This heart of a fork support stands upright at the end of a horizontal bar, 16 mm square and set on its corner. Heights count from the bar's axis. The bar's sawn end comes to 8.5 mm from the pin's axis and is joined to it there. Plastic is then moulded round both, as a cone 27 mm across up to a height of 14 mm, narrowing to 12 mm across at 27, with a rounded nose that reaches 13 mm below the axis. The top must stand bare above the plastic and enter recesses from 14 mm across, because it touches the fork first, while the support still leans. The load is 1.47 kN; 20,000 are made a year for outdoor use.

At 20,000 a year a headed blank wastes far less steel than a turned one, so the pin is cold headed in C10C. One blow extrudes the tip, the next upsets the body.

The body is trimmed to a hexagon 17 mm across flats. One flat lies 8.5 mm from the axis, where the bar butts against it, and the two flats beside it fall away from the bar's end and form grooves for the weld. With the support upright, the load's moment at that joint is 1.47 kN x 8.5 mm = 12.5 Nm. While it leans, the load on the tip also twists the joint, so the weld is to be tested that way.

Above and below, the pin follows the plastic's shape. It narrows from 19 mm at a height of 14 to 10 mm at 22, which keeps over 3 mm of plastic beside it up to there, thinning to 1 mm at the plastic's top. Below, it shrinks to a 6 mm foot inside the nose. The bare tip is 10 mm across, ends at 30 mm, and has a 0.5 mm chamfer. Zinc plating protects it.

The part in CadQuery (millimetres):

```python
"""Core pin."""

import math

import cadquery as cq

CONE_H = 27
CONE_SKIRT = 14
TIP_D, TIP_H, TIP_CHAMFER = 10, 3, 0.5  # the pin's bare end
PIN_D, PIN_NECK, PIN_BELT, PIN_FOOT, PIN_FOOT_D = 19, 22, -2.5, -9, 6  # it follows the cone and the nose
PIN_AF = 17  # a hexagon: the bar butts on one flat, and the next two form the weld's grooves

top = CONE_H + TIP_H
pin = (
    cq.Workplane("XZ")
    .polyline([
        (0, PIN_FOOT), (PIN_FOOT_D / 2, PIN_FOOT), (PIN_D / 2, PIN_BELT), (PIN_D / 2, CONE_SKIRT),
        (TIP_D / 2, PIN_NECK), (TIP_D / 2, top - TIP_CHAMFER), (TIP_D / 2 - TIP_CHAMFER, top), (0, top),
    ])
    .close()
    .revolve(360, (0, 0, 0), (0, 1, 0))
)

corner_r = PIN_AF / 2 / math.cos(math.radians(30))
hexagon = (
    cq.Workplane("XY")
    .polyline([
        (corner_r * math.cos(math.radians(a)), corner_r * math.sin(math.radians(a)))
        for a in range(30, 390, 60)
    ])
    .close()
    .extrude(top, both=True)
)

result = pin.intersect(hexagon)
```
